If a swivelling cassette handler is pushed too far, the upper end of one aluminium beam would strike the wall of the vacuum chamber; this bumper must touch first there and leave no metal marks. The beam's end face is flat and 9 mm wide at that height; a tab lower down stands 7 mm out, and this part need not cover it. An M3 thread, 6 mm deep, sits on its centre line, 7.5 mm below the beam's top edge. Expect a hand's push of 100 N at most, rarely. The part is changed at service, so it has to come off with one tool from the front. It sees 15 to 60 °C and alcohol, and 150 are made a year.

A plain disc does this job. I turn it from static-dissipative PEEK rod, which is clean in vacuum and softer than the wall.

At 12 mm diameter it overlaps the 9 mm face by 1.5 mm on each side, so the beam's side edges are covered too, and it still ends below the top edge. It is 4 mm thick. The M3 button head has to stay below the surface, or it would be the metal that hits. A 6.5 mm counterbore leaves a 2 mm floor, and the 1.65 mm head then lies 0.35 mm deep. That is also the wear allowance: change the bumper before it is used up.

The ring that meets the wall has about 65 mm² inside its chamfer, so 100 N presses it with about 1.5 MPa. An M3 x 8 screw through the 2 mm floor uses the full 6 mm of thread.

The model, in build123d:

```python
"""Bumper."""

from math import radians, tan
from build123d import *

Z = Vector(0, 0, 1)
FROM_FOOT = (Align.CENTER, Align.CENTER, Align.MIN)
CLEAR = {3: 3.4, 4: 4.5, 5: 5.5, 6: 6.6}
BUMPER_D = 12
BUMPER_T = 4
BUMPER_FLOOR = 2


def outline(corners, mode=Mode.ADD):
    """Adds a polygon to the sketch, rounded at the corners that have a radius."""
    with BuildSketch() as shape:
        area = sum(a[0] * b[1] - a[1] * b[0] for a, b in zip(corners, corners[1:] + corners[:1]))
        Polygon(*[c[:2] for c in corners[::1 if area > 0 else -1]], align=None)
        for u, v, radius in (c for c in corners if len(c) == 3):
            fillet(shape.vertices().sort_by_distance((u, v))[0], radius)
    add(shape.sketch, mode=mode)


def holes(mouths, way, d, depth, sink=0):
    """Holes that run from their mouths along way, countersunk to the diameter sink."""
    with Locations(*[Plane(mouth, z_dir=way) for mouth in mouths]):
        Cylinder(d / 2, depth, align=FROM_FOOT, mode=Mode.SUBTRACT)
        if sink:
            Cone(sink / 2, d / 2, (sink - d) / 2, align=FROM_FOOT, mode=Mode.SUBTRACT)


def turned(steps, bore=0, edge=0.4):
    """Revolves steps (diameter, length) up from z = 0 and chamfers both ends; a third size is the length of a 15 degree lead-in."""
    corners, z = [(bore / 2, 0)], 0
    for d, length, *lead in steps:
        corners += [(d / 2 - run * tan(radians(15)), z) for run in lead]
        corners += [(d / 2, z + sum(lead)), (d / 2, z := z + length)]
    with BuildSketch(Plane.XZ) as section:
        outline(corners + [(bore / 2, z)])
        chamfer([section.vertices().sort_by_distance(c)[0] for c in (corners[1], corners[-1])], edge)
    revolve(section.sketch, Axis.Z)


with BuildPart() as bumper:
    turned([(BUMPER_D, BUMPER_T)], bore=CLEAR[3])
    holes([(0, 0, BUMPER_FLOOR)], Z, 6.5, BUMPER_T)  # its screw's head lies sunk

result = bumper.part
```
